A server's lower tray slides out of its chassis like a drawer. Two rollers at its rear run under a steel shelf and stop the drawn tray from tipping. Design the roller.

- It turns on a shoulder screw: shoulder 8 mm in diameter and 4.4 mm long, head 12.6 mm in diameter and 1.8 mm high. The shoulder starts at a bracket's face, which is the datum.
- The shelf's underside lies 11.4 mm above the axis.
- A fixed wall passes 7.5 mm from the bracket's face.
- Load: about 120 N on each roller, with a 25 kg tray drawn out to its stop.
- Slow, occasional rolling in dry indoor air, without maintenance.
- 4,000 a year.

A rim wider than the 4.4 mm shoulder has to pass round the screw's head, and must stay within the 7.5 mm between bracket and wall. I make the roller 6 mm wide with a recess 13 mm across and 2 mm deep. That leaves a 4 mm bore on a 4.4 mm shoulder, 0.4 mm of end play.

The diameter is 22 mm, which leaves 0.4 mm under the shelf: the roller stays clear while the tray is home and takes the load after a slight tilt. The 8.1 mm bore runs freely on the 8 mm shoulder. Bearing pressure is 120 / (8 x 4) = 3.8 MPa, low enough to run dry without a bush.

It is turned from 303 stainless bar, which cuts freely and needs no plating that could wear off in the bore. Chamfers of 0.8 mm take the sharp edges off the rim.

CAD program (FreeCAD, mm):

```python
"""Roller."""

import FreeCAD as App
import Part
from FreeCAD import Vector

ROLLER_D = 22
ROLLER_W = 6
ROLLER_CHAMFER = 0.8
ROLLER_BORE, ROLLER_RECESS = 8.1, (13, 2)

roller = Part.makeCylinder(ROLLER_D / 2, ROLLER_W)
rims = [e for e in roller.Edges if isinstance(e.Curve, Part.Circle)]
roller = roller.makeChamfer(ROLLER_CHAMFER, rims)

bore = Part.makeCylinder(ROLLER_BORE / 2, ROLLER_W + 2, Vector(0, 0, -1))
recess = Part.makeCylinder(
    ROLLER_RECESS[0] / 2, ROLLER_RECESS[1] + 1, Vector(0, 0, ROLLER_W - ROLLER_RECESS[1])
)

result = roller.cut(bore).cut(recess)
Part.show(result)
```
